This is the floor of a driverless pallet truck's chassis; nearly everything in the body stands on it or hangs from it. 300 a year, indoors.

Datum: x = 0 at the load face, positive forwards; y = 0 on the centre line. Underside 150 mm above the floor.

- Surrounding wall: inner faces at y = ±367 and x = -429, corner radius 52.
- Steered drive module, lowered through from above: 125 mm radius clear about x = -285.
- Its four posts: 22 mm spigots at x = -285 ±60, y = ±200; 3.9 kN together.
- Lift ram, 60 mm foot at x = -91.5: up to 20 kN down, two M8 screws at y = ±18. A wall at x = -59 and ribs at y = ±157 support the plate below.
- Moving links: clear from x = -194 forwards, |y| = 199 to 311.
- Lowered carriage: keep out ahead of x = -67 beyond |y| = 140, and ahead of x = -57 within it.
- Two casters at x = -306, y = ±286: four M10 each, 76 × 104 mm, turned 45° with the long sides running forwards and outwards.
- Two scanners, 60 mm square, at x = -405, y = ±222. Each hangs from a hood on three M6 levelling screws: two at x = -405 ±12, |y| = 172, and one at x = -405, |y| = 272.
- Two flank sensors under the plate at x = -205, y = ±356: two M4 each, 28 mm apart along x.
- Cables: one grommet slot, 34 mm across the truck × 16 mm, at x = -143, y = 346.

One flat plate can locate every unit, so I laser cut it from 12 mm S355 and weld the chassis to it. Twelve millimetres has room for 1.2 diameters of M10 thread in the plate itself, so the casters need no nuts above it.

The drive opening is 284 mm across, 17 mm more than needed all round. It would leave a strip only 2 mm wide at the rear edge, so a notch 140 mm wide removes that strip.

The front edge reaches x = -59 only within 134 mm of the centre line. There the ram's foot bears close to the wall below. Farther out it steps back to x = -78, which clears the carriage. The link openings run out through this edge, 136 mm wide, with 12 mm free on each side of the links. The scanner notches are 66 mm wide, 57 mm deep and open to the rear.

Post and thread holes are drilled in a jig, because the posts place the drive.

The part in FreeCAD (millimetres):

```python
"""Base plate."""

import FreeCAD as App
import Part
from FreeCAD import Vector
import math

SKIN = 2
BODY_HALF = 375
BODY_REAR = -437
BODY_CORNER = 60
SKIRT_T = 6
MAST_HALF = 128
BASE_Z, BASE_T, BASE_FRONT, WELL_R = 150, 12, -78, 142
BULKHEAD_X = -124
CHANNEL_W = 65
MAST_X = BULKHEAD_X + CHANNEL_W / 2
MAST_FRONT = BULKHEAD_X + CHANNEL_W
CASTER_X = -306
CASTER_Y = 286
CASTER_BOLTS = [(a * 38, b * 52) for a in (-1, 1) for b in (-1, 1)]
SCANNER_X, SCANNER_Y, SCANNER_W = -405, 222, 60
LEVEL_SCREWS = [(-12, -50), (12, -50), (0, 50)]
FLANK_X = -205
FLANK = (40, 20, 38)
FLANK_SCREW = 14
RISER, RISER_SLOT = (-143, 346), (34, 16)
FORK_Y = 255
LINK_WAY_X = -196
LINK_WAY_HALF = 68
RAM_BOLT = 18
STEER_X = -285
POST_X = 60
POST_Y = 200
POST_SPIGOT = 22
SIDES = (-1, 1)
CLEAR = {3: 3.4, 4: 4.5, 5: 5.5, 6: 6.6, 8: 9, 10: 11, 12: 13.5, 20: 21}
Z = Vector(0, 0, 1)


def prism(edges):
    """The plate's thickness of a closed profile."""
    return Part.Face(Part.Wire(edges)).extrude(Vector(0, 0, BASE_T))


def outline(corners):
    """A prism on a polygon of corners (u, v) or (u, v, radius)."""
    points = [Vector(c[0], c[1], BASE_Z) for c in corners]
    starts, ends, arcs = [], [], []
    for i, corner in enumerate(corners):
        p = points[i]
        if len(corner) < 3:
            starts.append(p)
            ends.append(p)
            arcs.append(None)
            continue
        radius = corner[2]
        a = (points[i - 1] - p).normalize()
        b = (points[(i + 1) % len(points)] - p).normalize()
        half_angle = a.getAngle(b) / 2
        setback = radius / math.tan(half_angle)
        middle = p + (a + b).normalize() * (radius / math.sin(half_angle) - radius)
        starts.append(p + a * setback)
        ends.append(p + b * setback)
        arcs.append(Part.Arc(starts[-1], middle, ends[-1]).toShape())
    edges = []
    for i, arc in enumerate(arcs):
        if arc:
            edges.append(arc)
        edges.append(Part.LineSegment(ends[i], starts[(i + 1) % len(starts)]).toShape())
    return prism(edges)


def rounded_rectangle(x, y, length, width, radius):
    """A prism on a rounded rectangle about (x, y)."""
    u, v = length / 2, width / 2
    return outline([(x - u, y - v, radius), (x + u, y - v, radius), (x + u, y + v, radius), (x - u, y + v, radius)])


def slot(x, y, length, width):
    """A prism on a slot along y, of overall length, about (x, y)."""
    r = width / 2
    h = length / 2 - r
    a, b = Vector(x + r, y - h, BASE_Z), Vector(x + r, y + h, BASE_Z)
    c, d = Vector(x - r, y + h, BASE_Z), Vector(x - r, y - h, BASE_Z)
    return prism([
        Part.LineSegment(a, b).toShape(),
        Part.Arc(b, Vector(x, y + h + r, BASE_Z), c).toShape(),
        Part.LineSegment(c, d).toShape(),
        Part.Arc(d, Vector(x, y - h - r, BASE_Z), a).toShape(),
    ])


def holes(d, *centres):
    """Cylinders for round holes through the plate."""
    return [Part.makeCylinder(d / 2, BASE_T, Vector(x, y, BASE_Z)) for x, y in centres]


def placed(x, y, angle, points):
    """Points (u, v) of a part that sits at (x, y), turned by angle."""
    placement = App.Placement(Vector(x, y, 0), App.Rotation(Z, angle))
    moved = [placement.multVec(Vector(u, v, 0)) for u, v in points]
    return [(p.x, p.y) for p in moved]


SKIRT_HALF, SKIRT_REAR = BODY_HALF - SKIN, BODY_REAR + SKIN
FORKS = [s * FORK_Y for s in SIDES]
POSTS = [(a * POST_X, b * POST_Y) for a in SIDES for b in SIDES]  # about the steering axis
CASTER_HOLES = [p for s in SIDES for p in placed(CASTER_X, s * CASTER_Y, -45 * s, CASTER_BOLTS)]
SCANNERS = [(SCANNER_X, s * SCANNER_Y, 90 - 90 * s) for s in SIDES]  # both look out to the rear
LEVEL_HOLES = [p for scanner in SCANNERS for p in placed(*scanner, LEVEL_SCREWS)]
FLANK_Y = SKIRT_HALF - SKIRT_T - 1 - FLANK[1] / 2
FLANK_HOLES = [(FLANK_X + a * FLANK_SCREW, s * FLANK_Y) for s in SIDES for a in SIDES]
RAM_HOLES = [(MAST_X, s * RAM_BOLT) for s in SIDES]


def make_base_plate():
    half = [(MAST_FRONT, MAST_HALF + 6, 4), (BASE_FRONT, MAST_HALF + 6, 6), (BASE_FRONT, SKIRT_HALF - SKIRT_T), (SKIRT_REAR + SKIRT_T, SKIRT_HALF - SKIRT_T, BODY_CORNER - SKIN - SKIRT_T)]
    base = outline([*half, *((c[0], -c[1], *c[2:]) for c in half[::-1])])

    well = Part.makeCylinder(WELL_R, BASE_T, Vector(STEER_X, 0, BASE_Z))
    well.rotate(Vector(STEER_X, 0, 0), Z, 180)  # the seam falls in the rear notch
    cuts = [well, Part.makeBox(80, 140, BASE_T, Vector(SKIRT_REAR - 40, -70, BASE_Z))]
    cuts.append(slot(*RISER, *RISER_SLOT))
    for y in FORKS:  # for the cranks and links
        cuts.append(rounded_rectangle(LINK_WAY_X / 2, y, -LINK_WAY_X, 2 * LINK_WAY_HALF, 4))
    for x, y, _ in SCANNERS:
        cuts.append(rounded_rectangle(x, y, SCANNER_W + 6, SCANNER_W + 6, 6))
    cuts += holes(6, *LEVEL_HOLES)
    cuts += holes(4, *FLANK_HOLES)
    cuts += holes(POST_SPIGOT, *((STEER_X + x, y) for x, y in POSTS))
    cuts += holes(10, *CASTER_HOLES)
    cuts += holes(CLEAR[8], *RAM_HOLES)
    return base.cut(cuts).removeSplitter()


result = make_base_plate()
Part.show(result)
```
